- Shields one half of the drives under a hanging carriage from spray. Another cover closes the half at x > 0.
- Datum: x from the carriage's middle, y from the bridge's front, z down from the beam.
- M4 threads in plate edges at x -125: y 70 and 340 at z 60; y -122.5 and 380 at z 235.
- These plates enclose the drives from y -130 to 384 and reach z 252. The one with the threads at z 60 runs on to y 490.
- A tray lies at z 270, so the part can't be lowered off.
- A roof's lip hangs down to z 61.25 at x -173, as far back as y -15.5.
- A screwed-on cup has a flange with its top at z 255, from x -143 to -170, as far back as y -47.
- Hoses pass outside at x -129.5.
- A ball screw, 16 mm thick, goes down through the floor at x -22, y -80.
- A 20 mm buffer comes in from the side at y 35, z 60, and must reach the plate's edge.
- Water that gets in must get out.
- Six a year.

With the tray 18 mm below the plates, the part has to come off sideways, once the cup is off and the hose beside it is moved away. It is therefore an L: one side wall and half the floor. It stops 0.5 mm short of the middle, and the seam left there drains. The wall's free edge is at z 54 and would meet the roof's lip after 46 mm, so the part is drawn out 40 mm, lowered 8 mm and then drawn clear, 7 mm above the tray.

Only 4.5 mm separates the plate edges from the hoses, so the sheet is 1.5 mm stainless 304, laser-cut and folded once. The wall's outside is at x -126.5, which leaves room for low screw heads. The floor's underside is at z 255, 15 mm above the tray.

The floor has a slot open to the front and to the seam. It clears the ball screw by 3 mm, and the part slides off past it. A notch 30 mm wide in the wall's free edge gives the buffer 5 mm each side. Four 4.5 mm holes take the M4 screws.

The outline is broken by 0.25 mm for the hands that take it off.

CAD program (CadQuery, mm):

```python
"""Lower hood."""

import cadquery as cq

CLEAR = {3: 3.4, 4: 4.5, 5: 5.5, 6: 6.6, 8: 9, 10: 11}  # ISO 273 clearance holes
BRUSH_BREAK = 0.25  # the cut edges of large sheets
THIN_SHEET, THIN_BEND = 1.5, 1.5  # covers
BED_T = 20
GUIDES = {20: dict(rail=(20, 17.5), screw=5, sink=(9.5, 8.5), block=(44, 77.5, 30), holes=(32, 36), tap=5, deep=6)}  # HGH20
HANGER_BUFFER = 35
COLUMN_X = -22
PLATE_Z, PLATE_T, PLATE_HALF, PLATE_Y = BED_T + GUIDES[20]["block"][2], 20, 125, (-115, 490)
DECK = PLATE_Z + PLATE_T
HOOD_TOP, HOOD_BACK, HOOD_SKIRT, HOOD_NOTCH, HOOD_SCREWS, HOOD_SCREW_Z = 255, 384, 54, 30, (70, 340), 235
WALL_T = 8
HOOD_SLOT = 22
COLUMN_Y = -175
COLUMN_T = 30
COLUMN_BACK = COLUMN_Y + COLUMN_T / 2
Z_PLATE_Y = COLUMN_BACK + GUIDES[20]["block"][2]
BALL_Y = -80

Z_PLATE_BACK, PLATE_MID = PLATE_Y[0], PLATE_Z + PLATE_T / 2
WALL_Y = HOOD_BACK - WALL_T / 2
HOOD_Z, HOOD_SEAM = HOOD_TOP - THIN_SHEET / 2, 0.5
HOOD_HOLES = [(y, PLATE_MID) for y in HOOD_SCREWS] + [(y, HOOD_SCREW_Z) for y in ((Z_PLATE_Y + Z_PLATE_BACK) / 2, WALL_Y)]


def make_lower_hood():
    """One of two halves, which come off sideways over the tray; the seam between them drains."""
    half = PLATE_HALF + THIN_SHEET
    length = HOOD_BACK - Z_PLATE_Y
    outer = THIN_BEND + THIN_SHEET

    # Folded sheet
    cover = (
        cq.Workplane("XZ", origin=(0, HOOD_BACK, 0))
        .moveTo(-half, HOOD_SKIRT)
        .lineTo(-half, HOOD_TOP - outer)
        .tangentArcPoint((outer, outer))
        .lineTo(-HOOD_SEAM, HOOD_TOP)
        .lineTo(-HOOD_SEAM, HOOD_TOP - THIN_SHEET)
        .lineTo(-PLATE_HALF + THIN_BEND, HOOD_TOP - THIN_SHEET)
        .tangentArcPoint((-THIN_BEND, -THIN_BEND))
        .lineTo(-PLATE_HALF, HOOD_SKIRT)
        .close()
        .extrude(length)
    )

    # Notch in the skirt
    notch = (
        cq.Workplane("XY")
        .box(2 * half + 2, HOOD_NOTCH, 2 * (DECK + 2 - HOOD_SKIRT))
        .edges("|X")
        .fillet(5)
        .translate((0, HANGER_BUFFER, HOOD_SKIRT))
    )

    # Open at the front
    slot = (
        cq.Workplane("XY")
        .box(HOOD_SLOT - 2 * COLUMN_X, 2 * (BALL_Y + HOOD_SLOT / 2 - Z_PLATE_Y), 2 * THIN_SHEET)
        .edges("|Z")
        .fillet(8)
        .translate((0, Z_PLATE_Y, HOOD_Z))
    )
    cover = cover.cut(notch).cut(slot)

    # The outline is broken on both faces: all edges but those through the sheet and the full-length bend lines
    cover = (
        cover.edges()
        .filter(lambda e: THIN_SHEET + 0.01 < e.Length() < length - 0.01)
        .chamfer(BRUSH_BREAK)
    )

    # Screw holes
    screws = (
        cq.Workplane("YZ", origin=(-half - 1, 0, 0))
        .pushPoints(HOOD_HOLES)
        .circle(CLEAR[4] / 2)
        .extrude(THIN_SHEET + 2)
    )
    return cover.cut(screws)


result = make_lower_hood()
```
